The wheel is split so that its tyre goes on without levers. The inner half exists; please design the outer one. Datum: the joint face between the halves, on the wheel's axis, z outwards.

The tyre's bead needs a 92 mm seat and a flange 106 across, starting at z = 6. The inner half is flat at the joint, with 4.5 holes on a 36 radius and 6.6 holes on a 24 radius, at 60, 180 and 300 degrees. Three M6 bolts pass the latter into the hub. The hub's end, 16 across, stands 2 past the joint, with a rubber plug 1.5 higher that must not escape; its shank reaches 7 into the hub. The tube's valve, 6.4 thick, comes through at radius 35, angle 0, and has to be reached from outside.

A kerb can push the tread sideways with 500 N, at a radius of 78. Wet, salted paths. 1,200 a year.

Spokes, a domed centre and a bead flange in one thin piece suit die casting, and 1,200 a year can carry the tool. A380 fills 3 mm walls. Left bare, it will pit slowly on salted paths, which I accept.

A flat web, 3 thick, lies against the inner half. Its edge rises as the bead seat, slightly tapered for release, to a flange 106 across and 3 thick.

Three windows between radii 25 and 39 save metal, and the one at angle 0 lets the valve through. The spokes between them hold all the screws. Three M4 join the halves, so the wheel comes off its hub still inflated. Whoever then undoes the M4 with air in the tyre has the halves fly apart, so the dome's flat top, 23 across, warns "M4: DEFLATE FIRST" in three lines of raised letters, 3 high and 0.4 proud. The cutter that engraves them in the die gives their sides draft. All openings draft 3 degrees both ways from mid-web.

In the centre, a dome 11 high covers the hub's end and leaves 5 over the plug, less than its shank's 7, so it can't get out.

The sideways push is 500 x 0.078 = 39 N m. Over the bolts' 36 mm that makes 1,080 N on one M6.

The part in FreeCAD (millimetres):

```python
"""Outer rim."""

import FreeCAD as App
import Part
from FreeCAD import Vector
from math import cos, radians, sin, tan

BEAD_R, RIM_R, RIM_W, RIM_WALL, WEB_AT = 46, 53, 38, 3, 13  # WEB_AT: where the halves meet, outboard of the tyre's middle
WHEEL_BOLTS, RIM_SCREWS = [[(r * cos(radians(a)), r * sin(radians(a))) for a in (60, 180, 300)] for r in (24, 36)]  # in the spokes
RIM_WINDOW = (25, 39, 72)
RIM_DRAFT = 3
CAP_R = 16

# Bold capitals, 2048 units to the letter size: advance, then closed contours.
# A pair is the end of a line; a longer row is a smooth curve of control and end points in turn.
EM = 2048
LETTERS = {
    "M": (2038, [[(188, 1493), (678, 1493), (1018, 694), (1360, 1493), (1849, 1493), (1849, 0), (1485, 0), (1485, 1092),
                  (1141, 287), (897, 287), (553, 1092), (553, 0), (188, 0)]]),
    "4": (1425, [[(690, 1493), (1118, 1493), (1118, 551), (1331, 551), (1331, 272), (1118, 272), (1118, 0), (754, 0),
                  (754, 272), (92, 272), (92, 602)],
                 [(754, 1176), (332, 551), (754, 551)]]),
    ":": (819, [[(229, 1120), (590, 1120), (590, 733), (229, 733)],
                [(229, 387), (590, 387), (590, 0), (229, 0)]]),
    "D": (1700, [[(188, 1493), (594, 1493),
                  (934, 1493, 1100.5, 1444.5, 1267, 1396, 1386, 1280),
                  (1491, 1179, 1542, 1047, 1593, 915, 1593, 748, 1593, 579, 1542, 446.5, 1491, 314, 1386, 213),
                  (1266, 97, 1098, 48.5, 930, 0, 594, 0),
                  (188, 0)],
                 [(573, 1202), (573, 291), (711, 291),
                  (947, 291, 1071.5, 408, 1196, 525, 1196, 748, 1196, 970, 1072, 1086, 948, 1202, 711, 1202)]]),
    "E": (1399, [[(188, 1493), (1227, 1493), (1227, 1202), (573, 1202), (573, 924), (1188, 924), (1188, 633), (573, 633),
                  (573, 291), (1249, 291), (1249, 0), (188, 0)]]),
    "F": (1399, [[(188, 1493), (1227, 1493), (1227, 1202), (573, 1202), (573, 924), (1188, 924), (1188, 633), (573, 633),
                  (573, 0), (188, 0)]]),
    "L": (1305, [[(188, 1493), (573, 1493), (573, 291), (1249, 291), (1249, 0), (188, 0)]]),
    "A": (1585, [[(1094, 272), (492, 272), (397, 0), (10, 0), (563, 1493), (1022, 1493), (1575, 0), (1188, 0)],
                 [(588, 549), (997, 549), (793, 1143)]]),
    "T": (1397, [[(10, 1493), (1386, 1493), (1386, 1202), (891, 1202), (891, 0), (506, 0), (506, 1202), (10, 1202)]]),
    "I": (762, [[(188, 1493), (573, 1493), (573, 0), (188, 0)]]),
    "R": (1577, [[(573, 565), (573, 0), (188, 0), (188, 1493), (776, 1493),
                  (1071, 1493, 1208.5, 1394, 1346, 1295, 1346, 1081, 1346, 933, 1274.5, 838, 1203, 743, 1059, 698),
                  (1138, 680, 1200.5, 616.5, 1263, 553, 1327, 424),
                  (1536, 0), (1126, 0), (944, 371),
                  (889, 483, 832.5, 524, 776, 565, 682, 565)],
                 [(573, 1214), (573, 831), (735, 831),
                  (856, 831, 908.5, 876, 961, 921, 961, 1024, 961, 1126, 908.5, 1170, 856, 1214, 735, 1214)]]),
    "S": (1475, [[(1227, 1130),
                  (1104, 1185, 987, 1213, 870, 1241, 766, 1241, 628, 1241, 562, 1203, 496, 1165, 496, 1085,
                   496, 1025, 540.5, 991.5, 585, 958, 702, 934),
                  (866, 901),
                  (1115, 851, 1220, 749, 1325, 647, 1325, 459, 1325, 212, 1178.5, 91.5, 1032, -29, 731, -29,
                   589, -29, 446, -2, 303, 25, 160, 78),
                  (160, 403),
                  (303, 327, 436.5, 288.5, 570, 250, 694, 250, 820, 250, 887, 292, 954, 334, 954, 412,
                   954, 482, 908.5, 520, 863, 558, 727, 588),
                  (578, 621),
                  (354, 669, 250.5, 774, 147, 879, 147, 1057, 147, 1280, 291, 1400, 435, 1520, 705, 1520,
                   828, 1520, 958, 1501.5, 1088, 1483, 1227, 1446)]]),
}
KERNING = {"AT": -158}


def turned(profile):
    """A solid of revolution about z through corners (r, z), or (r, z, fillet radius)."""
    return Part.Face(outline(profile)).revolve(Vector(0, 0, 0), Vector(0, 0, 1), 360)


def outline(corners):
    """A polygon in the XZ plane through corners (x, z), or (x, z, fillet radius)."""
    points = [Vector(c[0], 0, c[1]) for c in corners]
    ends, arcs = [], []
    for i, corner in enumerate(corners):
        p = points[i]
        if len(corner) == 2:
            ends.append((p, p))
            arcs.append(None)
            continue
        r = corner[2]
        back = (points[i - 1] - p).normalize()
        ahead = (points[(i + 1) % len(points)] - p).normalize()
        half = back.getAngle(ahead) / 2
        start, end = p + back * (r / tan(half)), p + ahead * (r / tan(half))
        middle = p + (back + ahead).normalize() * (r / sin(half) - r)
        ends.append((start, end))
        arcs.append(Part.Arc(start, middle, end).toShape())
    edges = []
    for i, arc in enumerate(arcs):
        if arc:
            edges.append(arc)
        edges.append(Part.LineSegment(ends[i][1], ends[(i + 1) % len(ends)][0]).toShape())
    return Part.Wire(edges)


def polar(r, angle, z=0):
    return Vector(r * cos(radians(angle)), r * sin(radians(angle)), z)


def window(turn, z, spread):
    """The outline of a window at height z, grown by spread."""
    inner, outer, angle = RIM_WINDOW
    a, b = turn + 12 - angle / 2, turn - 12 + angle / 2
    middle, r = (inner + outer) / 2, (outer - inner) / 2 + spread
    inner, outer = middle - r, middle + r
    return Part.Wire([
        Part.Arc(polar(outer, a, z), polar(outer, turn, z), polar(outer, b, z)).toShape(),
        Part.Arc(polar(outer, b, z), polar(middle, b, z) + polar(r, b + 90), polar(inner, b, z)).toShape(),
        Part.Arc(polar(inner, b, z), polar(inner, turn, z), polar(inner, a, z)).toShape(),
        Part.Arc(polar(inner, a, z), polar(middle, a, z) + polar(r, a - 90), polar(outer, a, z)).toShape(),
    ])


def rim_openings(middle):
    """Three windows between the spokes and two screw holes in each spoke, drafted both ways from the web's middle."""
    depth = RIM_WALL / 2 + 0.5
    spread = depth * tan(radians(RIM_DRAFT))
    openings = []
    for turn in (0, 120, 240):
        sections = [window(turn, middle - depth, spread), window(turn, middle, 0), window(turn, middle + depth, spread)]
        openings.append(Part.makeLoft(sections, True, True))
    for places, d in ((WHEEL_BOLTS, 6.6), (RIM_SCREWS, 4.5)):
        for x, y in places:
            for way in (1, -1):
                openings.append(Part.makeCone(d / 2, d / 2 + spread, depth, Vector(x, y, middle), Vector(0, 0, way)))
    return openings


def smooth_curve(points):
    """A quadratic spline from end, control, end, control ... end points."""
    knots = [0.0, 1.0]
    for before, on, after in zip(points[1::2], points[2::2], points[3::2]):
        knots.append(knots[-1] + (knots[-1] - knots[-2]) * (after - on).Length / (on - before).Length)
    curve = Part.BSplineCurve()
    curve.buildFromPolesMultsKnots([points[0], *points[1::2], points[-1]], [3] + [1] * (len(knots) - 2) + [3], knots, False, 2)
    return curve.toShape()


def lettering(line, size, centre, height):
    """Raised letters, centred on their bounding box."""
    contours, pen = [], 0
    for letter, following in zip(line, line[1:] + " "):
        advance, outlines = LETTERS[letter]
        for segments in outlines:
            contours.append([[Vector(pen + x, y, 0) for x, y in zip(s[::2], s[1::2])] for s in segments])
        pen += advance + KERNING.get(letter + following, 0)
    xs = [p.x for contour in contours for segment in contour for p in segment]
    ys = [p.y for contour in contours for segment in contour for p in segment]
    middle = Vector((min(xs) + max(xs)) / 2, (min(ys) + max(ys)) / 2, 0)
    wires = []
    for contour in contours:
        placed = [[centre + (p - middle) * (size / EM) for p in segment] for segment in contour]
        start, edges = placed[-1][-1], []
        for segment in placed:
            if len(segment) == 1:
                edges.append(Part.LineSegment(start, segment[0]).toShape())
            else:
                edges.append(smooth_curve([start, *segment]))
            start = segment[-1]
        wires.append(Part.Wire(edges))
    return Part.makeFace(wires, "Part::FaceMakerBullseye").extrude(Vector(0, 0, height)).Solids


bead, w, cap = RIM_W / 2 - WEB_AT, RIM_WALL, 11
rim = turned([(0, cap - 2.5), (CAP_R - 4.5, cap - 2.5, 1.5), (CAP_R - 2.5, 0, 1.5), (BEAD_R - 0.4, 0, 1.5), (BEAD_R, bead, 1), (RIM_R, bead), (RIM_R - 0.2, bead + w, 1.5),
              (BEAD_R - w, bead + w + 0.5, 2), (BEAD_R - w - 2, w, 1.5), (CAP_R, w, 1.5), (CAP_R - 2, cap, 3), (0, cap)])
rim = rim.cut(rim_openings(w / 2))

# the warning on the dome: capitals 3 high; the die's engraving cutter gives them draft
letters = []
for y, line in ((4.5, "M4:"), (0, "DEFLATE"), (-4.5, "FIRST")):
    letters += lettering(line, 4.2, Vector(0, y, cap), 0.4)
rim = rim.fuse(letters)

result = rim
Part.show(result)
```
